Four posts hold the roof of a small drone 35 mm above its floor, two behind the nose and two near the tail. Measure from the floor's top face. An M3 screw enters each post from below and reaches 5 mm into it. Another comes from above and reaches 4 mm at the tail and 6 mm at the front. All four posts should be the same part.

The worst load is a crash on the nose: 100 N straight back, shared by the front pair, so 50 N sideways at the top of each post with both ends held square. A soft antenna holder and a rigid cable guide slide down over the rear pair, so the outside must be smooth and round. The posts are in plain view. We need 8,000 a year.

A round post with a thread in each end is a turned part. I cut it from drawn 6061-T6 bar, 6 mm across and 35 mm long, and anodise it for looks and wear.

With both ends held square, 50 N gives a moment of 50 × 35 / 2 = 875 N mm. The weakest place is the tapped end, 6 mm outside and 3 mm inside, with a section modulus of 19.9 mm³. The stress is 44 MPa, so this common grade is ample.

The deepest screw reaches 6 mm, so each end has 7 mm of full thread in a hole drilled 9 mm deep. The extra 2 mm takes the tap's lead. The middle 17 mm stays solid. Both ends are alike, so the post cannot be fitted the wrong way up.

Chamfers of 0.3 mm on the end edges help the holder and guide to start over the post.

The part in OpenSCAD (millimetres):

```openscad
// Long standoff.

$fn = 96;

INSIDE_H = 35;
POST_D = 6;
SPACER_CHAMFER = 0.3;
POST_THREAD = 7;
POST_DRILLED = 9;
diameter = POST_D;
length = INSIDE_H;
through = false;
eps = 0.01;

// Hole down from z = 0
module hole(r, depth) {
    translate([0, 0, -depth])
        cylinder(r = r, h = depth + eps);
}

module end_holes() {
    if (through) {
        hole(1.5, length + eps);
    } else {
        hole(1.5, POST_THREAD);
        hole(1.25, POST_DRILLED);
    }
}

module post() {
    difference() {
        hull() {
            cylinder(d = diameter - 2 * SPACER_CHAMFER, h = length);
            translate([0, 0, SPACER_CHAMFER])
                cylinder(d = diameter, h = length - 2 * SPACER_CHAMFER);
        }
        translate([0, 0, length]) end_holes();
        rotate([180, 0, 0]) end_holes();
    }
}

post();
```
